To balance a camera of up to 15 kg about its tilt axis, its platform has to be guided up and down on the side of the cradle, by 10 mm up and 22 mm down, and then clamped. From the axis, x to the rear and z up, the cradle's wall has M5 clearance holes at (68, -7), (68, -31) and (82, -19) and ends at z -74; the platform's leg stands 12 mm off that wall, with a tongue 12 mm wide at x 68 and M5 threads at x 53 and 83, z -90 and -124, and an M6 lead screw runs midway between wall and leg. Ten are needed a year for outdoor use, and a crash stop puts 1 kN on it in its plane, acting at the axis.

A flat bar 12 mm thick fills the gap between wall and leg, and is milled in aluminium. It is 42 mm wide and hangs from z 5 to -154, because the clamping screws go in from behind and need their heads below the cradle's wall.

A window 12.1 mm wide guides the tongue with 0.1 mm of play. On each side of it a slot, 5.5 wide and 66 between centres, takes two screws 34 mm apart through 32 mm of travel. The window's foot is widened to a flat seat for the lead screw's nut, over a 6.2 mm hole through the last 10 mm.

With the platform low, the crash load acts up to 112 mm from the upper screws: 112 N m. The section through window and slots has 2,010 mm³, so it sees 56 MPa.

The model, in FreeCAD:

```python
"""Balance slide."""

import FreeCAD as App
import Part
from FreeCAD import Vector

BARREL_L = 84
RING_T = 10
OUTPUT_T = 8
OUTPUT_GAP = 1
OUTPUT_Z = -(RING_T + OUTPUT_GAP + OUTPUT_T)
TINE_Y = 150
SIDE_Y = TINE_Y - BARREL_L / 2 + OUTPUT_Z
TBOX_T = 22
INNER_Y = -SIDE_Y + TBOX_T
SLIDE_X, SLIDE_W, SLIDE_T, SLIDE_Z, SLIDE_WINDOW, SLIDE_SCREWS = 68, 42, 12, (-154, 5), (-144, -56), ((68, -7), (68, -31), (82, -19))
TONGUE_W = 12
PLATFORM_PITCH = 30
LEG_SCREWS = (-90, -124)
BALANCE_TRAVEL = (-10, 22)
CLEAR = {3: 3.4, 4: 4.5, 5: 5.5, 6: 6.6, 8: 9, 10: 11}
DOWN = Vector(0, 0, -1)
FAR = Vector(0, 1, 0)


def patch(xs, zs):
    return Part.makeBox(xs[1] - xs[0], SLIDE_T, zs[1] - zs[0], Vector(xs[0], INNER_Y, zs[0]))


def slot(start, end, d):
    """A slot through the slide, between the centres of its two ends."""
    along = (end - start).normalize()
    tip = along * (d / 2)
    side = along.cross(FAR) * (d / 2)
    outline = Part.Wire([
        Part.LineSegment(start + side, end + side).toShape(),
        Part.Arc(end + side, end + tip, end - side).toShape(),
        Part.LineSegment(end - side, start - side).toShape(),
        Part.Arc(start - side, start - tip, start + side).toShape(),
    ])
    return Part.Face(outline).extrude(FAR * SLIDE_T)


def holes(points, d, depth, up):
    return [Part.makeCylinder(d / 2, depth, p, up * -1) for p in points]


SLIDE_Y = INNER_Y + SLIDE_T
LEAD_Y = INNER_Y + SLIDE_T / 2
PLATFORM_HOLES = [SLIDE_X + s * PLATFORM_PITCH / 2 for s in (-1, 1)]


def balance_slots(*screws):
    """Slots in which the platform's screws at these heights go through their travel."""
    top, low = max(screws) - BALANCE_TRAVEL[0], min(screws) - BALANCE_TRAVEL[1]
    return [slot(Vector(x, INNER_Y, low), Vector(x, INNER_Y, top), CLEAR[5]) for x in PLATFORM_HOLES]


slide = patch((SLIDE_X - SLIDE_W / 2, SLIDE_X + SLIDE_W / 2), SLIDE_Z)
slide = slide.makeFillet(3, [e for e in slide.Edges if e.BoundBox.YLength > SLIDE_T / 2])

# the window's lower end is the nut's seat, so only its upper corners are rounded
seat_z = SLIDE_WINDOW[0] + 2.5
window = patch((SLIDE_X - TONGUE_W / 2 - 0.05, SLIDE_X + TONGUE_W / 2 + 0.05), (seat_z, SLIDE_WINDOW[1]))
window = window.makeFillet(2.5, [e for e in window.Edges
                                 if e.BoundBox.YLength > SLIDE_T / 2 and e.CenterOfMass.z > SLIDE_WINDOW[1] - 1])
seat_x = (TONGUE_W - 1) / 2
nut_seat = slot(Vector(SLIDE_X - seat_x, INNER_Y, seat_z), Vector(SLIDE_X + seat_x, INNER_Y, seat_z), 5)  # a flat seat for the lead screw's nut
slide = slide.cut(window.fuse(nut_seat).removeSplitter())

cutters = balance_slots(*LEG_SCREWS)
cutters += holes([Vector(x, SLIDE_Y, z) for x, z in SLIDE_SCREWS], 5, SLIDE_T, FAR)
cutters += holes([Vector(SLIDE_X, LEAD_Y, SLIDE_Z[0])], 6.2, SLIDE_WINDOW[0] - SLIDE_Z[0], DOWN)
for cutter in cutters:
    slide = slide.cut(cutter)

result = slide.removeSplitter()
Part.show(result)
```
